Two upright pumps draw water through a pool robot's filters and blow it out at the top. Each needs a propeller straight on its motor's shaft.
- Shaft: 8 mm, with a flat 3 mm from its axis over the last 14.5 mm and an M3 thread 9 mm deep in its end. The step where the flat begins is the datum.
- Duct: 64 mm bore at its narrowest. A grille lies 25 mm above the datum.
- 2,800 rpm, anticlockwise from above, driving water upward.
- At least 15 m³/h through clean filters.
- Torque 0.17 N m continuous, 0.35 N m peak.
- Fine grit passes; the water is chlorinated, up to 35 °C.
- It must come off from above for service of the shaft seal.
- 4,000 a year.

For 15 m³/h the blades need pitch and area. At 61 mm across and 40 mm pitch in the middle of each blade, they ideally move 0.04 × 46.7 = 1.87 m/s through 2,770 mm², which is 18.6 m³/h and leaves room for slip. The blades steepen toward both edges, to 47 mm pitch from edge to edge, so this figure is on the low side. The tips clear the duct by 1.5 mm, so grit passes and the propeller lifts out.

Glass-filled polypropylene resists pool chemicals and takes up almost no water. It is injection-moulded through the hub, so that all four blades fill alike and the rotor stays balanced. Each blade covers about 76° of its quarter turn. Since none overlaps the next, a plain two-part mould can open along the axis. Measured along the axis, they thin from about 3 mm at the hub to 2 mm at the tip.

The D-shaped bore is 14.5 mm deep, but carries the torque near its closed end, since its 0.6° draft opens the flat by 0.15 mm toward the mouth. Even there the flat has 0.06 mm of play, so only its edge bears. At peak this edge beds about 0.04 mm into the plastic, until a triangle 4 mm long and 1 mm wide, or 2 mm², carries 150 N at about 75 MPa, roughly the material's full strength. Deeper bedding widens the triangle, so the propeller may turn a few degrees on the shaft but doesn't slip round; continuous torque gives half this pressure. Above the bore, a 3.5 mm floor takes one countersunk M3 screw, whose head lies flush in the top of the hub.

The part in build123d (millimetres):

```python
"""Propeller."""

from math import pi, radians, tan
from build123d import *

WHEEL_DRAFT = 0.8
CORE_DRAFT = 0.6
SHUT_OFF = 4  # the lean of an opening's edge where the mould's halves shut on each other
M3_HOLE = 3.4
SHAFT_D = 8
SHAFT_FLAT = 3
PROP_AT, PROP_H, PROP_R, PROP_HUB, PROP_PITCH, PROP_BLADES, PROP_SINK, PUMP_SHAFT_END = 38, 18, 30.5, 13.8, 40, 4, 6.8, 52.5


def slope(angle):
    return tan(radians(angle))


def post(d, start, end, at=(0, 0), draft=CORE_DRAFT):
    """A boss or core pin along z: d across at start, narrowing by the draft toward end."""
    plane = Plane((*at, start), x_dir=(1, 0, 0), z_dir=(0, 0, 1 if end > start else -1))
    length = abs(end - start)
    return Solid.make_cone(d / 2, d / 2 - length * slope(draft), length, plane) if draft else Solid.make_cylinder(d / 2, length, plane)


def block(w, h, start, end, at=(0, 0), r=0, draft=CORE_DRAFT, turn=0):
    """A pad, rib or pocket along z: w by h at start, with corner radius r, narrowing by the draft toward end."""
    faces = []
    for z, less in ((start, 0), (end, abs(end - start) * slope(draft))):
        with BuildSketch(Plane((*at, z)).rotated((0, 0, turn))) as sketch:
            RectangleRounded(w - 2 * less, h - 2 * less, r - less) if r else Rectangle(w - 2 * less, h - 2 * less)
        faces.append(sketch.sketch.face())
    return Solid.make_loft([f.outer_wire() for f in faces], True)


def flatted(d, flat, start, end):
    """A round bore with one flat, for a shaft that carries torque; it fits at start and opens toward end."""
    return post(d, start, end, draft=-CORE_DRAFT) & block(2 * d, 2 * d, start, end, (flat - d, 0), draft=-CORE_DRAFT)


def blade(spread, under, over, reach=PROP_R + 1):
    """A left-handed twisted sheet of one pitch from hub to tip, spread times as wide to each side as it is far out."""
    rise = spread * PROP_PITCH / (2 * pi)
    ribs = [Wire.make_polygon([(x, way * spread * x, PROP_H / 2 - way * rise + dz * t) for way, dz in ((-1, under), (1, under), (1, over), (-1, over))]) for x, t in ((4, 1.3), (reach, 1.3 - 0.5 * (reach - 4) / PROP_R))]
    return Solid.make_loft(ribs, True)


def under_blades():
    """All that lies under the blades' middle surface, which steps down on a slant from one blade to the next; the hub's draft changes its sense there."""
    step = Plane(Pos(0, 0, PROP_H / 2) * Rot(0, 0, -180 / PROP_BLADES) * Rot(90 - SHUT_OFF, 0, 0))
    sector = blade(1.2, -60, 0, 2 * PROP_R).split(step, Keep.BOTTOM)
    return [Rot(0, 0, 360 * k / PROP_BLADES) * sector for k in range(PROP_BLADES)]


with BuildPart() as propeller:
    add(post(PROP_HUB, 0, PROP_H, draft=WHEEL_DRAFT))
    add(under_blades(), mode=Mode.SUBTRACT)
    add([sector & post(PROP_HUB, PROP_H, 0, draft=WHEEL_DRAFT) for sector in under_blades()])
    with PolarLocations(0, PROP_BLADES):
        add(blade(0.78, -1.2, 1.2))
    add(post(2 * PROP_R, -5, 25, draft=0), mode=Mode.INTERSECT)
    add(flatted(SHAFT_D + 0.12, SHAFT_FLAT + 0.06, PUMP_SHAFT_END - PROP_AT, -1), mode=Mode.SUBTRACT)
    with Locations((0, 0, PROP_H)):
        CounterSinkHole(M3_HOLE / 2, PROP_SINK / 2, counter_sink_angle=90)

result = propeller.part
```
